- Presses a mains cord onto its anchorage inside a rack power strip, so that a 60 N pull never reaches the wires' joints.
- Datum: the cord's axis, at the middle of the clamp.
- The cord is 7 thick with a PVC sheath. Other cords from 6.3 to 8 may follow. The sheath should be squeezed by about a fifth.
- Opposite the clamp are two saddles, 1.2 thick and 4.2 apart along the cord, their tops 2.8 from the axis.
- Two bosses, 5.8 across, stand 7.2 either side of the axis, level with the saddles' tops. They are piloted for 2.9 tapping screws 19 long.
- Free room: 16 either side of the axis, 15 behind it.
- Dry air, 0 to 40 °C. One in each strip, 20,000 a year.

The grip has to come from the sheath, not from plastic meeting plastic. At a fifth of squeeze, the gap to the saddles is 5.6 mm for the 7 mm cord and 5.0 for a 6.3 cord. The feet are 4.4 long, so they stay clear of the bosses in both cases and the screws always load the cord.

The part is a moulded PC-ABS V0 bridge, 21.4 long, 7 wide and 4 thick. The feet are 5.8 across and leave 8.6 between them, which admits the 8 mm cord and limits how far the sheath can spread sideways.

A tooth 1.2 wide and 1 high crosses the middle. It presses between the two saddles and kinks the cord, which adds to the friction. The 3.4 holes let the 2.9 screws pass freely. Since nothing bottoms, the squeeze depends on how far the screws are driven, so assembly needs a set depth or torque.

The part in CadQuery (millimetres):

```python
"""Cord clamp. A bridge that presses the sheath onto the saddles, between two feet that keep it from spreading

The origin is at the middle of the bridge's underside, 2.8 behind the axis of a 7 mm cord squeezed by a fifth.
x runs along the cord, y from screw to screw and z away from the saddles.
"""

import cadquery as cq

DRAFT = 0.5
PANEL_RIB = 1.2
BOSS_D = 5.8
CLEAR_D = 3.4
CLAMP_SCREWS = (-7.2, 7.2)
CLAMP_WIDTH = 7
CLAMP_T = 4
CLAMP_TOOTH = 1
CLAMP_FOOT = 4.4

screws = [(0, y) for y in CLAMP_SCREWS]

bridge = (
    cq.Workplane("XY")
    .slot2D(2 * CLAMP_SCREWS[1] + CLAMP_WIDTH, CLAMP_WIDTH, 90)
    .extrude(CLAMP_T, taper=DRAFT)
)
feet = (
    cq.Workplane("XY")
    .pushPoints(screws)
    .circle(BOSS_D / 2)
    .extrude(CLAMP_FOOT, taper=DRAFT)
    .mirror("XY")
)
tooth = cq.Workplane("XY", origin=(0, 0, -CLAMP_TOOTH)).box(
    PANEL_RIB, 2 * CLAMP_SCREWS[1], CLAMP_TOOTH, centered=(True, True, False)
)
holes = (
    cq.Workplane("XY")
    .pushPoints(screws)
    .circle(CLEAR_D / 2)
    .extrude(CLAMP_FOOT, taper=-DRAFT)
)

clamp = bridge.union(feet).union(tooth).cut(holes).cut(holes.mirror("XY"))

result = clamp
```
